Cartons of up to 20 kg roll along a short conveyor at about 0.31 m/s and must halt square at its end, where a robot lifts them straight up. Design the piece that halts them.

Lengths are from the conveyor's end, heights from the floor. Two side rails stand 490 mm apart, inside to inside, and their tops are at 645 mm. The last roller is 60 mm across, centred 85 mm before the end, with its top at 590.5 mm. A thin cover plate closes the conveyor's end from 540 to 660 mm. The stop can be welded to the rails and to that plate.

It takes a hit every ten seconds or so, and the rollers keep pushing until the carton is gone. 400 a year.

A hit of 20 kg at 0.31 m/s is only about 1 J, but it comes every ten seconds across a 490 mm span. A flat strip would drum and slowly bow, so I fold 3 mm S235 into a channel whose two flanges stiffen the face.

The channel fills the width between the rails and is welded to them. Its face stands 50 mm before the conveyor's end, which leaves 5 mm to the last roller. The flanges run back 50 mm to the cover plate and back it up.

The face spans 550 to 660 mm in height. It rises 69.5 mm above the rollers, enough to square the carton, and ends level with the cover plate. The carton meets a smooth upright sheet and slides up it freely when lifted. Laser and press brake make it without a tool.

The part in CadQuery (millimetres):

```python
"""End stop. x is measured from the robot's axis, with the conveyor's end at -955; y from midway between the rails; z from the floor."""

import cadquery as cq

CONVEYOR_X = (-1955, -955)
CONVEYOR_Y = (-430, 180)
LEG = 60
SIDE_RAIL_W = LEG
SIDE_RAIL_T = 3
ROLLER_L = CONVEYOR_Y[1] - CONVEYOR_Y[0] - 2 * SIDE_RAIL_W
STOP_X = -1005
STOP_Z = (550, 660)

t, (z0, z1) = SIDE_RAIL_T, STOP_Z
depth = CONVEYOR_X[1] - STOP_X

# the channel's hollow, open towards the conveyor, with the bends' inside radius
hollow = (
    cq.Workplane("XY", origin=(STOP_X + t, 0, z0 + t))
    .box(depth - t, ROLLER_L, z1 - z0 - 2 * t, centered=(False, True, False))
    .edges("|Y and <X")
    .fillet(t)
)

result = (
    cq.Workplane("XY", origin=(STOP_X, 0, z0))
    .box(depth, ROLLER_L, z1 - z0, centered=(False, True, False))
    .edges("|Y and <X")
    .fillet(2 * t)
    .cut(hollow)
)
```
